- Covers the front of a robot's conveyor deck, with its wiring and sensors, and carries an emergency stop that people strike hard.
- Datum: outer face of the deck's side plate; heights from the floor, widths from the middle.
- The side plate is 3 mm thick, and the cover's rim laps round its edge. It ends at ±297 mm; its lower edge is at 918 mm, and rises at 12 degrees beyond ±226 mm.
- Fixing: M4 standoffs whose ends are 17 mm out from the plate, at ±227 mm, heights 964.5 and 983.5 mm.
- A separate guard with a light bar sits above. Its lower edge is at 970 mm over the middle ±128 mm, and rises to 999 mm beyond ±191 mm.
- Stop button: 22 mm, centred at 944 mm.
- Two sensors look out at 45 degrees to the sides at ±293 mm, height 976 mm, each through a 7 x 20 mm opening.
- Room: chute lips at ±325 mm, and 35 mm out from the plate.
- 1,500 a year.

The blow on the stop button decides the inside of this part. A thin cover would flex and crack round the hole, so four hollow props stand around it and end 0.2 mm short of the side plate. A hard push closes that gap and goes into the metal.

The cover is PC-ABS, moulded and painted, with a 2.5 mm wall. It stands 24 mm out and is 600 mm long, which leaves 25 mm to each chute lip. Its ends are bevelled at 45 degrees.

The screws sit in pairs in two oval recesses about 4.5 mm deep, so that their heads stay below the face. The recess floors rest directly on the standoffs.

The upper edge follows the guard's line with a 0.3 mm gap. Behind it a ledge turns inward, which stiffens this long free edge. Edges where the mould's halves shut on each other, such as the seam and the sensor slots, lean 3 degrees.

The model, in build123d:

```python
"""Front fascia: x across the deck from its middle, y up from the floor, z outward from the side plate's inner face, 3 mm behind the brief's datum."""

from functools import cache
from math import radians, sqrt, tan
from build123d import *

DRAFT = 1
SHUT_DRAFT = 3  # edges along which a mould's halves shut on each other lean by this
STOP_HOLE = 22.3
DECK_Z = 915
DECK_HALF = 300
DECK_TOP = 1027
COVER_DEPTH = 27
COVER_WALL = 2.5
COVER_EDGE_R, COVER_ROUND = 3.5, COVER_WALL / 2  # the face's edge, and the inside corners
KEEL_Y, KEEL_ANGLE, GUARD_R, END_BEVEL = 226, 12, 20, 14
SEAM_Z, DIP_Z, DIP_Y0, DIP_Y1 = 999, 970, 128, 191  # at the covers' rim
OVAL_Y, OVAL_Z, OVAL_L, OVAL_W, OVAL_PITCH, OVAL_SEAT = 227, 974, 34, 16, 19, 20
DECK_STOP_Z = 944
STOP_PROPS = [(y, z) for y in (-22, 22) for z in (926, 960)]  # carry a blow on the stop button into the side plate
EYE_Y, EYE_Z, EYE_W, EYE_H = 293, 976, 7, 20
PLATE_T = 3
UP = (Align.CENTER, Align.CENTER, Align.MIN)


def blended(points, blends):
    """The lines round a polygon; blends are (index of a square corner, how far a smooth blend reaches along each side)."""
    reach, ps = dict(blends), [Vector(*p) for p in points]
    ends = [[p + (q - p).normalized() * reach.get(k, 0) for q in (ps[k - 1], ps[(k + 1) % len(ps)])] for k, p in enumerate(ps)]
    with BuildLine() as line:
        for k, p in enumerate(ps):
            Line(ends[k - 1][1], ends[k][0])
            if k in reach:
                Bezier(ends[k][0], p, ends[k][1], weights=[1, sqrt(0.5), 1])
    return line.edges()


def outline(points, plane=Plane.XY, rounds=(), blends=()):
    """A closed sketch through points; rounds are (index of a corner, radius)."""
    with BuildSketch() as sketch:
        with BuildLine():
            add(blended(points, blends)) if blends else Polyline(*points, close=True)
        make_face()
        for k, r in rounds:
            fillet(sketch.vertices().sort_by_distance((*points[k], 0))[0], r)
    face = sketch.face()
    return plane * (face if face.normal_at().Z > 0 else -face)


def drafted(w, h, r, height, plane, angle):
    """A rounded block that stands on plane and narrows by the draft angle."""
    with BuildPart() as part:
        with BuildSketch(plane):
            RectangleRounded(w, h, r)
        extrude(amount=height, taper=angle)
    return part.part


def corners(shape):
    """The edges at which two faces meet at an angle."""
    normals = {}
    for face in shape.faces():
        for edge in face.edges():
            normals.setdefault(edge, []).append(face.normal_at(edge @ 0.5))
    return ShapeList(edge for edge, pair in normals.items() if pair[0].get_angle(pair[-1]) > 5)


def deck_outline(inset=0, z=0):
    half, low, slope = DECK_HALF - inset, DECK_Z + inset, tan(radians(KEEL_ANGLE))
    knee = KEEL_Y - inset * tan(radians(KEEL_ANGLE / 2))
    end = low + (half - knee) * slope
    points = [(-knee, low), (knee, low), (half, end), (half, DECK_TOP - inset), (-half, DECK_TOP - inset), (-half, end)]
    return outline(points, Plane.XY.offset(z), [(3, GUARD_R - inset), (4, GUARD_R - inset)])


@cache
def cover_body(inset=0):
    """Fascia and guard as one, or the room inside them."""
    low, top = -bool(inset), COVER_DEPTH - inset
    with BuildPart() as part:
        extrude(deck_outline(inset, low), top - low, taper=DRAFT)
        if not inset:
            fillet(part.edges().group_by(Axis.Z)[-1], COVER_EDGE_R)
        for side in (1, -1):
            split(bisect_by=Plane(origin=(side * (DECK_HALF - END_BEVEL - inset * sqrt(2)), 0, COVER_DEPTH), z_dir=(-side, 0, -1)))
        if inset:
            fillet(corners(part.part).filter_by(lambda e: e.center().Z > 0), COVER_ROUND)
    return part.part


def below_seam(drop, z=-2):
    """All that lies under the seam between fascia and guard, the seam lowered by drop."""
    shift, far = drop * 0.22, DECK_HALF + 20
    seam = [(far, SEAM_Z - drop), (DIP_Y1 + shift, SEAM_Z - drop), (DIP_Y0 + shift, DIP_Z - drop)]
    points = [(-far, DECK_Z - 20), (far, DECK_Z - 20), *seam, *[(-x, y) for x, y in reversed(seam)]]
    with BuildPart() as part:
        extrude(outline(points, Plane.XY.offset(z), [(k, 20) for k in (3, 4, 5, 6)]), COVER_DEPTH + 6, taper=SHUT_DRAFT)
    return part.part


OVAL_SCREWS = [(y, OVAL_Z + k * OVAL_PITCH / 2) for y in (-OVAL_Y, OVAL_Y) for k in (-1, 1)]


def oval(x, grow):
    with BuildPart() as part:
        with BuildSketch(Plane.XY.offset(OVAL_SEAT + COVER_WALL - grow)):
            with Locations((x, OVAL_Z)):
                SlotOverall(OVAL_L - 3 + 1.5 * grow, OVAL_W - 3 + 1.5 * grow, rotation=90)
        extrude(amount=5.5, taper=-15)
        fillet(part.edges().group_by(Axis.Z)[0], COVER_ROUND + grow)
    return part.part


@cache
def fascia_face(end):
    """All that lies behind the outer face of the front or rear fascia."""
    with BuildPart() as part:
        add(cover_body())
        add(below_seam(0), mode=Mode.INTERSECT)
        add([oval(x, 0) for x in (-OVAL_Y, OVAL_Y)], mode=Mode.SUBTRACT)
        if end == "front":
            for x in (-EYE_Y, EYE_Y):
                add(drafted(EYE_W + 0.8, EYE_H + 0.8, 2, COVER_DEPTH - 12, Plane(origin=(x, EYE_Z, COVER_DEPTH), x_dir=(1, 0, 0), z_dir=(0, 0, -1)), SHUT_DRAFT), mode=Mode.SUBTRACT)
    return part.part


end = "front"

with BuildPart() as lip:  # stiffens the seam and keeps the light in
    with Locations((0, SEAM_Z, COVER_DEPTH - 10)):
        Box(2 * (DECK_HALF - END_BEVEL - 4), 100, 10, align=UP)
    add(below_seam(COVER_WALL), mode=Mode.SUBTRACT)
with BuildPart() as room:
    add(cover_body(COVER_WALL))
    add([lip.part, oval(-OVAL_Y, COVER_WALL), oval(OVAL_Y, COVER_WALL)], mode=Mode.SUBTRACT)
    fillet(corners(room.part).filter_by_position(Axis.Z, COVER_DEPTH - COVER_WALL - 0.01, COVER_DEPTH).filter_by(lambda e: abs(e.center().X) < DECK_HALF - END_BEVEL - 5), COVER_ROUND)
with BuildPart() as part:
    add(fascia_face(end))
    add(room.part, mode=Mode.SUBTRACT)
    with Locations(*[(x, y, OVAL_SEAT) for x, y in OVAL_SCREWS]):
        Cylinder(2.25, 8, mode=Mode.SUBTRACT)
    if end == "front":
        with Locations((0, DECK_STOP_Z, COVER_DEPTH)):
            Cylinder(STOP_HOLE / 2, 8, mode=Mode.SUBTRACT)
        with Locations(*[(x, y, PLATE_T + 0.2) for x, y in STOP_PROPS]):
            Cone(3.3, 3.6, COVER_DEPTH - PLATE_T - 1, align=UP)
            Cone(2, 1.7, COVER_DEPTH - PLATE_T - 3, align=UP, mode=Mode.SUBTRACT)

result = part.part
```
